- Axle for one of three planet gears in an AGV wheel drive. It stands out from a carrier and is held at that end only.
- Carrier: reamed 12 mm hole, 16 mm deep, right through. The hole's axis is 30 mm from the carrier's.
- On the pin, from the carrier's face outwards: a thrust washer 15 × 28 × 1, a gear 20 mm wide, and a second such washer, with 0.2 mm of end play in all. A DIN 471 circlip for 15 mm keeps them on.
- The gear's needle bearing has no inner ring, and its needles run on a 15 mm circle.
- Another carrier turns 26 mm from the face.
- Worst torque on the three together is 257 N m, in either direction.
- Runs in gear oil. 1,200 a year.

Each pin takes 257 / (3 × 0.030) = 2,860 N, about 11 mm from the carrier. The needles roll directly on it, so the surface must be hard and the core tough: 16MnCr5, turned from bar, case-hardened and ground.

The journal is 15 mm and the shank 12.04, pressed into the 12 mm hole. The step gives a shoulder that stops the pin at the right depth. Grinding needs an undercut there, which leaves 11.64 mm at the weakest place. With a lever of 11.6 mm the bending stress is about 214 MPa.

The shank is 15 mm long and stays inside the hole. The journal's 22.2 mm hold gear, washers and end play. Then come the circlip's groove and a 1.8 mm end, chamfered so that the washers and the bearing slide on. The pin stands out 25.1 mm, 0.9 short of the next carrier.

CAD program (CadQuery, mm):

```python
"""Second planet pin."""

import math
import cadquery as cq

EDGE = 0.5
UNDERCUT_R, UNDERCUT_DEEP = 0.5, 0.2  # marks the foot of a ground shoulder, where the wheel runs out

AS1528_BORE, AS1528_WIDTH = 15, 1
CLIP_15_GROOVE, CLIP_15_SLOT = 14.3, 1.1
PLANET_2_W = 20
END_FLOAT = 0.2
PIN_2_SHANK = 12
PIN_SHANK_L = 15
PIN_END = 1.8
PIN_2_PRESS = 0.04

shank = (PIN_2_SHANK + PIN_2_PRESS) / 2
seat = AS1528_BORE / 2
floor = CLIP_15_GROOVE / 2
journal = PLANET_2_W + 2 * AS1528_WIDTH + END_FLOAT
top = journal + CLIP_15_SLOT + PIN_END
undercut_half = math.sqrt(UNDERCUT_R**2 - (UNDERCUT_R - UNDERCUT_DEEP) ** 2)

# The pin is pressed in bare; washers and planet go on over its chamfered end, and a circlip keeps them.
result = (
    cq.Workplane("XZ")
    .moveTo(0, -PIN_SHANK_L)
    .lineTo(shank - EDGE, -PIN_SHANK_L)
    .lineTo(shank, -PIN_SHANK_L + EDGE)
    .lineTo(shank, -UNDERCUT_R - undercut_half)
    .threePointArc((shank - UNDERCUT_DEEP, -UNDERCUT_R), (shank, -UNDERCUT_R + undercut_half))
    .lineTo(shank, 0)
    .lineTo(seat, 0)
    .lineTo(seat, journal)
    .lineTo(floor, journal)
    .lineTo(floor, journal + CLIP_15_SLOT)
    .lineTo(seat, journal + CLIP_15_SLOT)
    .lineTo(seat, top - EDGE)
    .lineTo(seat - EDGE, top)
    .lineTo(0, top)
    .close()
    .revolve(360, (0, 0, 0), (0, 1, 0))
)
```
